Two nested coil springs cushion the front wheel of a crawler track. Design the seat between the springs and what holds them; the same piece must serve at both ends. Heights are from the outer spring's seat.

- Outer spring: 145 mm outside, 87 mm inside, 54 kN at full travel.
- Inner spring: 82 mm outside, 50 mm inside, 16 kN, standing 15 mm higher.
- Front end: the back of a cylinder, 80 mm outside, with a 60 mm recess 22.5 mm deep.
- Rear end: a 20 mm plate with a 60 mm hole.
- A rod passes through, with M24 ends and a 47 mm body between the two seats. The body guides the inner spring, and at full travel its shoulder stops on the rear seat. At the rear the rod's nut, 36 mm across flats, holds the springs at 55.5 kN, and must pull on this piece and not on the plate.

400 a year; some mud.

Everything round this piece is round, so it is turned, from a sawn slug of C45. It has three steps on one axis. An 85 mm pilot, 15 mm high, centres the outer spring with 1 mm to spare all round and carries the inner one on its face. The rod's body centres that one, and at the rear it stops on the same face. A 145 mm flange seats the outer spring. A 59.4 mm spigot behind fits recess and hole alike.

The spigot is 22 mm long: short enough for the recess, and 2 mm longer than the plate is thick, which keeps the nut out of the hole. The nut is 41.6 mm over its corners and would pass the 60 mm hole, so it can bear only on the spigot. The bore is 25 mm for the rod's ends.

The flange is worst off at the front, where the cylinder supports it only to a radius of 40 mm and the outer spring presses at 58. At the pilot's edge, 54 kN × 15.5 mm over a circle of 267 mm is 3.1 kN mm per mm. With 15 mm of thickness that gives about 83 MPa, which C45 bears without hardening.

The part in CadQuery (millimetres):

```python
"""Spring cup. The outer spring stands on z = 0. One cup sits in the cylinder's back, one in the plate's hole."""

import cadquery as cq

TIE_M = 24
SPRING_D = 145
SPRING_WIRE = 29
CUP_T, CUP_PILOT, CUP_SPIGOT, CUP_SPIGOT_D = 15, 15, 22, 60
CLEAR = {3: 3.2, 5: 5.5, 6: 6.6, 8: 9, 10: 11, 12: 13.5, 14: 15.5, 24: 25}

CUP_FRONT = [(SPRING_D / 2 - SPRING_WIRE - 3, CUP_PILOT), (SPRING_D / 2 - SPRING_WIRE - 1, CUP_PILOT - 2), (SPRING_D / 2 - SPRING_WIRE - 1, 0), (SPRING_D / 2 - 1, 0), (SPRING_D / 2, -1)]
CUP_BACK = [(CUP_SPIGOT_D / 2 - 1.3, -CUP_T - CUP_SPIGOT), (CUP_SPIGOT_D / 2 - 0.3, 1 - CUP_T - CUP_SPIGOT), (CUP_SPIGOT_D / 2 - 0.3, -CUP_T), (SPRING_D / 2 - 1, -CUP_T), (SPRING_D / 2, 1 - CUP_T)]

cup = (
    cq.Workplane("XZ")
    .polyline([(CLEAR[TIE_M] / 2, CUP_PILOT)] + CUP_FRONT + CUP_BACK[::-1] + [(CLEAR[TIE_M] / 2, CUP_BACK[0][1])])
    .close()
    .revolve(360, (0, 0), (0, 1))
)

result = cup
```
